Six boiling flasks vent through this block. Datum: tray floor, and the upright plane through the six vent valves' axes.

- Six vent valves stand on top: M12 × 1 studs 7 mm long, bodies 26 mm round. Leads need some room between them.
- Six relief valves enter from the front: same stud, 17 mm hexagons. Their flow must always reach open air by its own M12 × 1 outlet.
- The vents' flow leaves at one end through a valve of 12 mm bore, M16 × 1. A pump sucks at the other end, M16 × 1, and mustn't pull the relief valves open. Both axes are 16 mm above the floor.
- Two M4 screws come up through the tray at ±72 mm, 11.5 mm in front of datum.
- The tray's rear wall is 36 mm behind datum. Length up to 260 mm.
- Acidic steam near 100 °C, under 10 kPa.
- 200 a year.

Suction must not reach the relief valves, so the block has two separate galleries. The vents' gallery is bored 15 mm: 177 mm², against 113 mm² in the outlet valve. The relief gallery is 11 mm, 21 mm further forward, which leaves 8 mm of wall between them.

Polypropylene stands acidic steam at this low pressure. A mould makes no sense for 200, so I saw 230 × 48 × 32 mm from flat bar and drill it. Both galleries go right through, from both ends, and each end is tapped 8 mm deep. The relief gallery's spare end takes a plug.

The ports are at a pitch of 36 mm, which leaves 10 mm between valve bodies for leads. It also puts the tray screws midway between ports. Their M4 holes, drilled 13 mm deep, rise between the galleries with nearly 3 mm of wall on each side. That is the thinnest place, so the holes are drilled in a jig.

CAD program (build123d, mm):

```python
"""Manifold."""

from build123d import *

STATIONS = 6
MANIFOLD_L, MANIFOLD_W, MANIFOLD_H, MANIFOLD_SHIFT = 230, 48, 32, 10
GALLERY_THREAD, GALLERY_UP, PORT_THREAD, PORT_DEEP, VENT_PITCH = 16, 16, 12, 8, 36  # both threads have a pitch of 1
GALLERY_D = GALLERY_THREAD - 1
PORT_D = PORT_THREAD - 1
MANIFOLD_FEET, MANIFOLD_TAP = [(-72, -11.5), (72, -11.5)], 10
RELIEF_GALLERY = -21  # the relief valves have a gallery of their own, in front of that of the vents
VENT_X = [VENT_PITCH * (k - (STATIONS - 1) / 2) for k in range(STATIONS)]
MANIFOLD_FRONT = -MANIFOLD_SHIFT - MANIFOLD_W / 2
STAND = (Align.CENTER, Align.CENTER, Align.MIN)
FORWARD = Rot(90, 0, 0)


def holes(plane, d, spots):
    with BuildSketch(plane) as section:
        with Locations(*spots):
            Circle(d / 2)
    return section.sketch


GALLERIES = ((0, GALLERY_D, GALLERY_THREAD), (RELIEF_GALLERY, PORT_D, PORT_THREAD))  # of the vents and of the reliefs: place, bore and end threads

with BuildPart() as part:
    with Locations((0, -MANIFOLD_SHIFT)):
        Box(MANIFOLD_L, MANIFOLD_W, MANIFOLD_H, align=STAND)
    for y, bore, tap in GALLERIES:
        extrude(holes(Plane.YZ, bore, [(y, GALLERY_UP)]), MANIFOLD_L / 2, both=True, mode=Mode.SUBTRACT)
        for side in (-1, 1):
            extrude(holes(Plane.YZ.offset(side * MANIFOLD_L / 2), tap, [(y, GALLERY_UP)]), -side * PORT_DEEP, mode=Mode.SUBTRACT)  # M16 x 1, M12 x 1
    with Locations(*[(x, 0, MANIFOLD_H) for x in VENT_X]):
        CounterBoreHole(PORT_D / 2, PORT_THREAD / 2, PORT_DEEP, MANIFOLD_H - GALLERY_UP)  # M12 x 1
    with Locations(*[Pos(x, MANIFOLD_FRONT, GALLERY_UP) * FORWARD for x in VENT_X]):
        CounterBoreHole(PORT_D / 2, PORT_THREAD / 2, PORT_DEEP, RELIEF_GALLERY - MANIFOLD_FRONT)  # M12 x 1, for the relief valves
    extrude(holes(Plane.XY, 4, MANIFOLD_FEET), MANIFOLD_TAP, mode=Mode.SUBTRACT)  # M4
    extrude(holes(Plane.XY, 3.3, MANIFOLD_FEET), MANIFOLD_TAP + 3, mode=Mode.SUBTRACT)

result = part.part
```
